At about ten times its rated 250 A, a breaker pole must trip at once: a magnet yoke round the conductor pulls this part, which turns the trip bar against 130 N·mm. Measured from the bar's axis, the part hangs with its rear face 5.5 mm behind the axis and is moulded into a block of the bar that reaches 2.5 mm above and below it. The yoke's two legs are 3 mm thick and 23 mm apart over their outsides; their faces run from 10 to 32.5 mm below the axis and slope by 12°, so that the gap grows from 2.3 mm at the top to 6.1 mm at 28 mm below the axis, in a chamber 23.4 mm wide there. Each breaker has three poles, and 6,000 pieces a year are needed.

To close the magnetic circuit the part must bridge both legs, so it is a flat steel plate, 22.6 mm wide and 18 mm high, with 0.4 mm to spare on each side of the chamber.

It is 1.5 mm thick. At 2,500 A and a mean gap of 4.2 mm, the field in the gaps is μ₀ x 2,500 / 0.0084 = 0.37 T. Gathered from 2.8 x 18 mm of each leg into a section of 1.5 x 18 mm, that makes 0.7 T in the plate, which steel carries without saturating. I expect it to pull in near ten times the rated current, still to be tested.

Above the plate the sides taper to a tang 6 mm wide. At the bar's block it bends with at most 130 / 2.25 = 58 MPa. Level with the axis the tang is waisted to 4.3 mm, so the plastic moulded round it can't let it slip out.

It has no bends, so one blanking die makes it, and it is zinc plated.

The model, in FreeCAD:

```python
"""Armature. The origin is level with the trip bar's axis and 4 mm behind it, on the part's front face; Y points up and Z to the rear."""

import FreeCAD as App
import Part
from FreeCAD import Vector
from math import sin, tan

MAIN_SPLIT = 38
TRIP_BAR = Vector(-35, MAIN_SPLIT, 0)
MECH_T = 1.5
TRIP_PAD = 2.5
ARMATURE_L = 28
MAGNET_W = 23
MAGNET_TOP = 28


def outline(points):
    """A face inside these corners; a third number is a corner's radius."""
    corners, arcs, ends = [Vector(p[0], p[1], 0) for p in points], [], []
    for k, (p, given) in enumerate(zip(corners, points)):
        if len(given) < 3:
            arcs.append(None)
            ends.append((p, p))
            continue
        u = (corners[k - 1] - p).normalize()
        v = (corners[(k + 1) % len(corners)] - p).normalize()
        r, half = given[2], u.getAngle(v) / 2
        start, end = p + u * (r / tan(half)), p + v * (r / tan(half))
        middle = p + (u + v).normalize() * (r / sin(half) - r)
        arcs.append(Part.Arc(start, middle, end).toShape())
        ends.append((start, end))
    edges = []
    for arc, a, b in zip(arcs, ends, ends[1:] + ends[:1]):
        if arc:
            edges.append(arc)
        edges.append(Part.LineSegment(a[1], b[0]).toShape())
    return Part.Face(Part.Wire(edges))


def both_sides(half):
    """A path or outline from its right half."""
    return [(-p[0], *p[1:]) for p in half[::-1]] + list(half)


def armature_outline():
    """A plate that spans the magnet's legs, on a waisted tang."""
    half, shoulder = MAGNET_W / 2 - 0.2, MAGNET_TOP - TRIP_BAR.y
    return outline(both_sides([
        (half, -ARMATURE_L, 1),
        (half, shoulder, 1),
        (3, shoulder + 3, 1),
        (3, -1.5, 0.8),
        (2, 0, 0.8),
        (3, 1.5, 0.8),
        (3, TRIP_PAD + 1),
    ]))


armature = armature_outline().extrude(Vector(0, 0, MECH_T))

result = armature
Part.show(result)
```
